This cover shields a robot's cable bundle where it leaves the right side of the turret. Measure x forward from the waist axis, z up from the robot's foot, and depth outward from the turret's flat side.

Cables come through a window at x -104 to -52, z 212 to 248. A clamp at (-12, 260) grips them and stands 72 deep. They leave in a loose 37 mm sleeve, forward and up at 45°, through (50, 322) at a depth of 56. The turret offers M6 threads, 15 deep, at (-30, 322), (66, 250) and (-30, 216). A 6 mm cable outside needs an M4 clip point at (51, 280).

The arm's hub sweeps a radius of 140 about (150, 450). The clamp takes the cable's pull, so the cover sees only knocks, dust and oil mist. 1,500 a year.

The cover has to clear a 72 mm clamp, so it is 96 deep with 5 mm walls, which leaves 91 inside. Its front upper corner is cut at 45°. That makes a face square to the sleeve, and keeps it about 160 from the hub's axis.

A deep, closed shape with bosses suits a casting, and 1,500 a year suits sand. A356 is cast mouth down with 1.2° of draft outside; only rim, holes and outlet are machined.

The outlet is 56 across, so the 37 mm sleeve can move inside a grommet. Three 21 mm bosses run to the nearest wall. Their counterbores are 41 deep, or 21 at the lowest boss, where the bevel takes off the rest, and leave 55 under the heads, so M6 × 65 screws reach 10 into the turret. A 6.8 mm hole in the floor, at x 20, drains what gets in past the sleeve and falls ahead of the lowest boss. That boss stands on the floor over the whole depth, so oil that follows the cables behind it would be trapped, and once 3 mm deep would spill over the window's sill. A second 6.8 mm hole, at x -75 and also 9 from the rim, drains that side. The lower outer edge is bevelled.

The part in CadQuery (millimetres):

```python
"""Right hood. X is forward from the waist axis, Y is up from the robot's foot (the brief's z), and Z is the depth outward from the turret's flat side."""

import math
import cadquery as cq

CLEARANCE = {3: 3.4, 4: 4.5, 5: 5.5, 6: 6.6, 8: 9, 10: 11, 12: 13.5, 14: 15.5, 16: 18}  # ISO 273, medium, but for M16, where that gives 17.5
COUNTERBORE = {3: 6.5, 4: 8, 5: 10, 6: 11}  # DIN 974-1
DRAFT, STOCK = 1.2, 3  # castings' draft and machining stock

SIDE_Y = 80
HOOD_SIDE = [(-116, 204, 14), (78, 204, 14), (78, 294, 14), (22, 350, 14), (-16, 350, 24), (-116, 262, 20)]
HOOD_SCREWS, HOOD_BOSS_WAYS = [(-30, 322), (66, 250), (-30, 216)], (130, 0, 270)  # each boss runs out to the nearest wall
HOOD_DEPTH, HOOD_WALL, HOOD_EDGE, HOOD_BOSS_D, HOOD_GRIP = 96, 5, 10, 21, 55
HOOD_OUTLET, HOOD_OUTLET_Y, HOOD_SLOPE, HOOD_MOUTH_D = (50, 322), 136, 45, 56
HOOD_BEVEL = (36, 30)  # takes off the lower outer edge: its height and depth
HOOD_WEEP_HOLES = [(-75, 0), (20, 0)]  # one each side of the lowest boss, which dams the floor: oil runs out here, below the window's sill
HOOD_CLIP = (51, 280, HOOD_DEPTH)


def outline(corners, z):
    """A closed wire at height z through corners (u, v, radius)."""
    wire = cq.Wire.makePolygon([cq.Vector(u, v, z) for u, v, _ in corners], close=True)
    for u, v, radius in corners:
        spot = cq.Vector(u, v, z)
        corner = min(wire.Vertices(), key=lambda vertex: (vertex.Center() - spot).Length)
        wire = wire.fillet2D(radius, [corner])
    return wire


def hood_outlet():
    """The sloping face through which the cables leave a hood."""
    angle, lean = math.radians(90 - HOOD_SLOPE), math.tan(math.radians(DRAFT))
    out, up = cq.Vector(math.cos(angle), math.sin(angle), 0), cq.Vector(0, 0, 1)
    uphill = up - out * lean
    origin = cq.Vector(*HOOD_OUTLET, -STOCK) + uphill * (HOOD_OUTLET_Y - SIDE_Y + STOCK)
    return cq.Plane(origin, uphill, out + up * lean)


def hood_form(inset, draft):
    """The hood's outside, or its inside if inset by the wall."""
    high, deep = HOOD_BEVEL
    rim = outline(HOOD_SIDE, -STOCK)
    if inset:
        rim = rim.offset2D(-inset)[0]
    form = (
        cq.Workplane("XY")
        .add(rim)
        .toPending()
        .extrude(HOOD_DEPTH + STOCK - inset, taper=draft)
        .faces(">Z")
        .edges()
        .fillet(HOOD_EDGE - inset)
    )
    bevel = cq.Plane((0, HOOD_SIDE[0][1] + high, HOOD_DEPTH), (1, 0, 0), (0, -deep, high))
    form = form.cut(cq.Workplane(bevel).workplane(offset=-inset).rect(600, 400).extrude(100))
    if not inset:
        form = form.faces(f">(0,{-deep},{high})").edges().fillet(HOOD_WALL - 1)
    return form


def hood_room():
    room = hood_form(HOOD_WALL, 1.5)
    for (x, y), angle in zip(HOOD_SCREWS, HOOD_BOSS_WAYS):
        way = (math.cos(math.radians(angle)), math.sin(math.radians(angle)), 0)
        boss = (
            cq.Workplane(cq.Plane((x, y, HOOD_DEPTH), way, (0, 0, -1)))
            .center(HOOD_BOSS_D / 2, 0)
            .slot2D(2 * HOOD_BOSS_D, HOOD_BOSS_D)
            .extrude(HOOD_DEPTH + STOCK, taper=DRAFT)
        )
        room = room.cut(boss)
    return room


hood = hood_form(0, DRAFT).cut(hood_room())

# machine the rim flat
hood = hood.cut(cq.Workplane("XY").rect(1000, 1000).extrude(-2 * STOCK))

# clearance holes for the screws
hood = (
    hood.copyWorkplane(cq.Workplane("XY", origin=(0, 0, HOOD_DEPTH)))
    .pushPoints(HOOD_SCREWS)
    .cboreHole(CLEARANCE[6], COUNTERBORE[6], HOOD_DEPTH - HOOD_GRIP, HOOD_DEPTH)
)

# the sleeve's mouth, two weep holes and the clip's thread
hood = hood.copyWorkplane(cq.Workplane(hood_outlet())).hole(HOOD_MOUTH_D, HOOD_WALL + 2)
hood = (
    hood.copyWorkplane(cq.Workplane("XZ", origin=(0, HOOD_SIDE[0][1], 9)))
    .pushPoints(HOOD_WEEP_HOLES)
    .hole(6.8, HOOD_WALL + 1)
)
hood = hood.copyWorkplane(cq.Workplane("XY", origin=HOOD_CLIP)).hole(4, HOOD_WALL)

result = hood
```
